This part bridges the two shelves of a tilting cradle and carries a turntable's drive. Datum: the turning axis; x runs toward the shelves, angles from +x, sizes in mm.

- Shelf lands: x 176 to 250 at each end, 200 wide. M12 screws come up at (198, 0), (198, ±40) and (228, ±20), and a 10 mm dowel stands 12 high at (228, 55). Other end: same, turned half round.
- Cradle walls at x = ±286. The one at −x is free to shift 2 mm each way along x.
- Drive flange, on top: 368 across, with a 300 spigot reaching 30 down, twelve M12 screws on a 340 circle from 0°, and a 10 mm dowel at radius 172, −105°.
- Another plate lies 31 below the flange's seat.
- A cover hangs on M6 screws at (±129, ±100).
- An 8 mm setting pin passes at radius 191, 80°.
- Load: 5 kN and 250 N m tipping; on edge, 1,100 N m twisting one end.
- 300 a year.

The spigot takes a 300 mm hole out of the middle, so what remains is a ring with two arms. I make the ring 400 mm across, which leaves 50 mm of width, and run it along tangents into ends 200 mm wide that match the shelves.

The plate below allows 31 mm; I use 30. The weakest section is across the middle, where an M12 hole leaves 38 mm each side: 2 × 38 × 30²/6 = 11,400 mm³. Half the load at the inner screws, 2,500 × 198, plus 125,000 N mm of tipping gives 54 MPa. On edge, the 200 mm arm twists at 1,100,000 / (0.3 × 200 × 30²) = 20 MPa. S235 is enough.

The blank is plasma cut from 40 mm plate, stress relieved and faced on both sides, so that it stays flat. Seat and flange dowel hole are cut in one set-up. The shelf dowel holes have 1.5 mm lead-ins, because the deck is lowered onto both dowels at once.

CAD program (CadQuery, mm):

```python
"""Deck."""

import math
import cadquery as cq

LEAD = 1  # lead-in chamfers
TORCH_BREAK = 1


def polar(r, angle):
    return (r * math.cos(math.radians(angle)), r * math.sin(math.radians(angle)))


def circle_of(r, count, first=0):
    return [polar(r, first + 360 * k / count) for k in range(count)]


DECK_T = 30
DECK_X = 245
DECK_END_W = 200
DECK_R = 200
DECK_ANGLE = 35
DECK_BOLTS = [(198, -40), (198, 0), (198, 40), (228, -20), (228, 20)]
DECK_DOWEL, DECK_DOWEL_LEAD = [(228, 55)], 1.5  # this lead-in and the dowel's own exceed the 2 mm that the wall at -x can shift
ROTARY_SPIGOT = 300
ROTARY_FLANGE_BOLTS, ROTARY_FLANGE_DOWEL = circle_of(170, 12), [polar(172, -105)]
ROTARY_ZERO, ROTARY_ZERO_D = [polar(191, 80)], 8  # a pin up through the deck finds a hole in the turntable at zero rotation
BOX_SCREWS = [(sx * 129, sy * 100) for sx in (-1, 1) for sy in (-1, 1)]


def both_ends(points):
    return points + [(-x, -y) for x, y in points]


DOWEL_D = 10
DOWEL_L = 24
DOWEL_SEAT = DOWEL_L / 2 + 1


def deck_blank():
    """A round middle that runs out along its tangents into the two ends."""
    a, y = math.radians(DECK_ANGLE), DECK_END_W / 2
    neck = (DECK_R - y * math.cos(a)) / math.sin(a)
    half = [(DECK_X, -y), (DECK_X, y), (neck, y), (0, DECK_R / math.cos(a)), (-neck, y)]
    return (
        cq.Workplane("XY")
        .polyline(both_ends(half))
        .close()
        .extrude(DECK_T)
        .edges("|Z")
        .edges("not (>X or <X or >Y or <Y)")
        .fillet(40)
        .edges("|Z")
        .edges(">Y or <Y")
        .fillet(DECK_R)
        .edges("|Z")
        .edges(">X or <X")
        .fillet(5)
    )


result = (
    deck_blank()
    .faces("|Z")
    .edges()
    .chamfer(TORCH_BREAK)
    .faces(">Z")
    .workplane(origin=(0, 0, 0))
    .cskHole(ROTARY_SPIGOT, ROTARY_SPIGOT + 2 * LEAD, 90)
    .pushPoints(ROTARY_FLANGE_BOLTS + both_ends(DECK_BOLTS))
    .hole(12)
    .pushPoints(ROTARY_FLANGE_DOWEL)
    .hole(DOWEL_D)
    .pushPoints(ROTARY_ZERO)
    .hole(ROTARY_ZERO_D)
    .pushPoints(BOX_SCREWS)
    .hole(6)
    # dowel seats from below, where y is reversed
    .faces("<Z")
    .workplane(origin=(0, 0, 0))
    .pushPoints([(x, -y) for x, y in both_ends(DECK_DOWEL)])
    .cskHole(DOWEL_D, DOWEL_D + 2 * DECK_DOWEL_LEAD, 90, depth=DOWEL_SEAT)
)
```
